- Fixed part of a small outrunner motor: it joins stator and bearings to an aircraft's arm.
- Datum: motor axis and the arm's flat underside, z measured downward from it, mm.
- Arm: three M1.4 screws on a 6.6 circle. They reach 1.7 past the face.
- Bearings: two, 1.5 × 4 × 1.2, at z 0 to 1.2 and z 5.2 to 6.4, bonded.
- Stator: bore 5.03, from z 4.4 to 6.4, pushed on from below and bonded. A round tab, 0.95 across, centred 2.8 from the axis and 30° round from a screw, fixes its angle.
- The turning bell reaches up to z 3.8, and the winding's three leads, each 0.9 across, leave above it and rise to the arm between two of the screws.
- Loads: 1.1 N of thrust toward the arm, 7.3 mN m of torque; the shaft turns at 48,000 rpm.
- 80,000 a year; warm, dry air.

Both bearings must line up at 48,000 rpm, so their seats and the stator's are turned in one chucking. The part is held at its flange end, and a small hooked tool cuts the upper seat through the 3.2 bore. Aluminium 7075 cuts cleanly, carries heat to the arm and holds M1.4 threads in a 2 mm flange.

The flange has three lobes, one for each screw. Between them the edge comes in, and the 1.8 mm between flange and bell leaves room for the leads.

A tube of 5 mm carries the stator, which stops against a 5.8 collar at z 4.4. Inside, the bore narrows from 4.03 to 3.2 between the bearings. Thrust pushes the lower bearing against that step.

A flute takes the stator's tab. It is cut to a 0.5 radius, 0.2 deep and 0.75 wide at the tube's surface. It leaves only about 0.29 mm to the lower bearing's seat, and 0.14 at the mouth, where the seat has its lead-in, so it is milled lightly. The lobes and threads are milled too, and the part is anodised.

CAD program (build123d, mm):

```python
"""Motor base, about the motor's axis. Here z points up and the arm's underside is at 31.2, so the brief's z is 31.2 minus z here."""

from math import cos, radians, sin, sqrt
from build123d import *

UP = (Align.CENTER, Align.CENTER, Align.MIN)
M14 = 1.4
ARCH_Z = 31.2
PAD_Z0 = ARCH_Z
MOTOR_PCD = 6.6  # standard 3 x M1.4 motor face
BASE_T, BASE_TIP, BASE_FLAT, BASE_R = 2, 4.7, 3, 1.2
LEAD_IN = 0.15  # on seats and spigots
TUBE_D, TUBE_BORE, TUBE_Z0, COLLAR_D, COLLAR_H = 5, 3.2, 24.8, 5.8, 0.6
BEARING_D, BEARING_W = 4, 1.2  # standard 681X
GLUE_GAP = 0.03
SHEETS, SHEET_T = 10, 0.2  # thin sheet keeps the eddy loss at 5.6 kHz to about 0.8 W
KEYWAY_D = 1
KEYWAY_AT = 2.8
STACK_TOP = TUBE_Z0 + SHEETS * SHEET_T


def trefoil(tip, flat):
    """Corners of a triangle with cut tips, one tip toward -y."""
    half = (2 * flat - tip) / sqrt(3)
    return [(tip * cos(a) - s * half * sin(a), tip * sin(a) + s * half * cos(a)) for a in map(radians, MOTOR_HOLES) for s in (-1, 1)]


MOTOR_HOLES = (30, 150, 270)


def tube(outer, inner, z0, z1):
    with BuildPart() as part:
        with BuildSketch(Plane.XY.offset(z0)):
            Circle(outer / 2)
            Circle(inner / 2, mode=Mode.SUBTRACT)
        extrude(amount=z1 - z0)
    return part.part


with BuildPart() as base:
    with BuildSketch(Plane.XY.offset(PAD_Z0)):
        Polygon(*trefoil(BASE_TIP, BASE_FLAT), align=None)
        fillet(vertices(), BASE_R)
    extrude(amount=-BASE_T)
    with Locations((0, 0, TUBE_Z0)):
        Cylinder(TUBE_D / 2, PAD_Z0 - TUBE_Z0, align=UP)
        Cylinder(TUBE_BORE / 2, PAD_Z0 - TUBE_Z0, align=UP, mode=Mode.SUBTRACT)
    add(tube(COLLAR_D, TUBE_D - 0.5, STACK_TOP, STACK_TOP + COLLAR_H))
    with Locations((0, 0, TUBE_Z0), (0, 0, PAD_Z0 - BEARING_W)):
        Cylinder((BEARING_D + GLUE_GAP) / 2, BEARING_W, align=UP, mode=Mode.SUBTRACT)
    levels = base.edges().filter_by(GeomType.CIRCLE).filter_by(lambda e: e.is_closed).group_by(Axis.Z)
    chamfer(levels[0] + levels[-1], LEAD_IN)
    with Locations((0, 0, PAD_Z0)), PolarLocations(MOTOR_PCD / 2, len(MOTOR_HOLES), MOTOR_HOLES[0]):
        Hole(M14 / 2, BASE_T)
    with Locations((KEYWAY_AT, 0, TUBE_Z0)):
        Cylinder(KEYWAY_D / 2, STACK_TOP - TUBE_Z0, align=UP, mode=Mode.SUBTRACT)

result = base.part
```
